Two of these contacts, one in each plastic lever, grip a battery terminal in a spring clamp. The lower one carries the lead. Datum: clamp pivot, x to the tail, z to the open side.

- Seat at z = -13.4, between walls 13.5 mm apart. A 2.5 mm screw at x = -30.3; two stops at x = -16.35, outside y = ±5.4.
- Lever rim: z = -12.2 at x = -37, rising 7.5° toward the pivot. The bite must stand above it.
- Closed, it meets its twin on a plane through the pivot, 14.75° below the x axis at the nose.
- Spring coil: 7.75 mm radius about the pivot, to be cleared.
- Terminals: posts of 13 to 19.5 mm and M6 to M10 studs, from the side or from above.
- Lead: 6 mm², 4.8 mm jacket, fitted by the user with hand tools, pulled with 60 N.
- Loads: 34 N bite, about 200 N when snapping shut; 100 A for 3 s.

Quantity: 1,000,000 a year, at low cost.

At a million a year and low cost, I choose 1 mm DC01 steel from a progressive die, copper-plated after forming. Brass would conduct better at several times the price.

The piece is a folded tray 13.2 mm wide, which drops between the walls. Each side wall has five teeth at 3.9 mm pitch, standing 2.2 to 3 mm above the rim. The front wall leans forward 28° and has four teeth that meet the twin's 36.8 mm from the pivot. Their middle gap, 4.8 mm wide and 1 mm deep, centres a post taken from above.

Behind the tray is an open crimp barrel, 5 mm wide inside, with 4 mm long wings for the strands and 2.5 mm ones for the jacket.

The neck between them is the weak point: 4 x 1 mm at 100 A warms about 22 K a second, so the jaw suits short peaks only. Under 60 N it sees 15 MPa.

The part in CadQuery (millimetres):

```python
"""Jaw. A toothed tray for battery posts of 13 to 19.5 mm, with an open crimp barrel for the lead's strands and jacket."""

from math import cos, radians, sin, tan
import cadquery as cq

closed_angle = 29.5  # between the backs of the two levers
nose_x = -37
seat_z = -13.4
screw_x = -30.3  # a 4.5 mm screwdriver passes the other jaw when the clamp is open
sheet_t, bend_r = 1, 0.75
jaw_w, front_w = 13.2, 9.6
bite_r, front_lean = 36.8, 28  # the front teeth meet this far from the pivot
front_tooth_h, front_tip_w = 0.8, 0.5
post_gap_w, post_gap_h = 4.8, 1  # a post taken from above lies in the middle gap, on two teeth of each jaw
side_teeth, tooth_pitch, tooth_h, tooth_slope, tooth_r = 5, 3.9, 1.3, 10.5, 0.5
first_tooth, chin_slope, tray_end_x = (-32.9, -9.35), 50, -16.5
relief, corner_r = 0.5, 0.4  # where bends meet
barrel_x, wing_l, wing_z = -13, 4, -8.3  # wings for the strands, which are doubled back
grip_l, grip_z, wing_gap = 2.5, -7.5, 1.5  # wings for the jacket
neck_w, neck_l, barrel_r, screw_hole_d = 4, 1.2, 0.5, 2.8
grip_x = barrel_x + wing_l + wing_gap
wings = (barrel_x, barrel_x + wing_l, wing_z), (grip_x, grip_x + grip_l, grip_z)
barrel_end_x = grip_x + grip_l


def polar(r, angle):
    return cq.Vector(r * cos(radians(angle)), r * sin(radians(angle)))


def meet(p, p_angle, q, q_angle):
    """Where two lines cross, each given by a point and an angle."""
    p, across = cq.Vector(p), polar(1, q_angle + 90)
    return p + polar((cq.Vector(q) - p).dot(across) / polar(1, p_angle).dot(across), p_angle)


bite = polar(bite_r, 180 + closed_angle / 2)
heel = meet(bite, 90 + front_lean, (0, seat_z + sheet_t), 0)
front_bend = 90 - front_lean
front_setback = bend_r * tan(radians(front_bend / 2))
front_straight = (bite - heel).Length - front_setback
tray_x = heel.x + front_setback
wall_z = seat_z + sheet_t + bend_r


def side_edge():
    """The free edge of a jaw's side wall from front to rear, as (x, z, radius)."""
    tips = [cq.Vector(first_tooth) + polar(k * tooth_pitch, tooth_slope) for k in range(side_teeth)]
    roots = [tip - polar(tooth_pitch / 2, tooth_slope) - polar(tooth_h, 90 + tooth_slope) for tip in tips]
    chin = meet(tips[0], chin_slope, (0, wall_z + 2 * corner_r), 0)
    edge = [(tray_x + relief, wall_z + corner_r / 2, 0), (chin.x, chin.y, corner_r), (tips[0].x, tips[0].y, tooth_r)]
    for root, tip in zip(roots[1:], tips[1:]):
        edge += [(root.x, root.y, corner_r), (tip.x, tip.y, tooth_r)]
    return edge + [(tray_end_x, tips[-1].y - tooth_h / 2, corner_r)]


def front_edge():
    """The four front teeth as (y, height over the bite, radius). They meet those of the other jaw tip to tip."""
    inner, outer = post_gap_w / 2 + front_tip_w, front_w / 2 - front_tip_w
    half = [(post_gap_w / 2, 0, corner_r), (inner, 0, corner_r), ((inner + outer) / 2, -front_tooth_h, corner_r),
            (outer, 0, corner_r), (front_w / 2, 0, 0)]
    return [(-y, h, r) for y, h, r in half[::-1]] + [(0, -post_gap_h, corner_r)] + half


def rounded_polygon(points):
    """A sketch from (u, v, radius) corners."""
    sketch = cq.Sketch().face(cq.Wire.makePolygon([cq.Vector(u, v) for u, v, _ in points], close=True))
    for u, v, radius in points:
        if radius:
            sketch.reset().vertices(cq.selectors.NearestToPointSelector((u, v, 0))).fillet(radius)
    return sketch.reset()


def channel(outside, radius, walls):
    """A folded U that stands on the seat; walls is its outline from the side, as (x, z, radius)."""
    outer = cq.Workplane("YZ").rect(outside, -2 * seat_z).extrude(nose_x).edges("|X").fillet(radius + sheet_t)
    inner = (
        cq.Workplane("YZ")
        .rect(outside - 2 * sheet_t, -2 * (seat_z + sheet_t))
        .extrude(nose_x)
        .edges("|X")
        .fillet(radius)
    )
    outline = rounded_polygon([(walls[0][0], seat_z, 0), *walls, (walls[-1][0], seat_z, 0)])
    side = cq.Workplane("XZ").placeSketch(outline).extrude(outside, both=True)
    return outer.cut(inner).intersect(side)


tray = channel(jaw_w, bend_r, side_edge())
barrel = [channel(neck_w + 2 * (barrel_r + sheet_t), barrel_r, [(x0, z, corner_r), (x1, z, corner_r)]) for x0, x1, z in wings]

half_floor = [(barrel_end_x, neck_w / 2), (barrel_x - neck_l, neck_w / 2), (tray_end_x, front_w / 2), (tray_x, front_w / 2)]
floor = (
    cq.Workplane("XY", origin=(0, 0, seat_z))
    .polyline(half_floor + [(x, -y) for x, y in reversed(half_floor)])
    .close()
    .extrude(sheet_t)
)

bend = (
    cq.Workplane("YZ", origin=(tray_x, 0, wall_z))
    .center(0, -bend_r - sheet_t / 2)
    .rect(front_w, sheet_t)
    .revolve(front_bend, (0, bend_r + sheet_t / 2, 0), (1, bend_r + sheet_t / 2, 0))
)

teeth = rounded_polygon([(front_w / 2, -front_straight, 0), (-front_w / 2, -front_straight, 0), *front_edge()])
front_plane = cq.Plane(
    origin=(bite.x, 0, bite.y),
    xDir=(0, 1, 0),
    normal=(cos(radians(front_lean)), 0, sin(radians(front_lean))),
)
front = cq.Workplane(front_plane).placeSketch(teeth).extrude(-sheet_t)

screw_hole = cq.Workplane("XY", origin=(screw_x, 0, seat_z)).circle(screw_hole_d / 2).extrude(sheet_t)

jaw = floor.union(tray)
for wing in barrel:
    jaw = jaw.union(wing)
jaw = jaw.union(bend).union(front).cut(screw_hole)

result = jaw
```
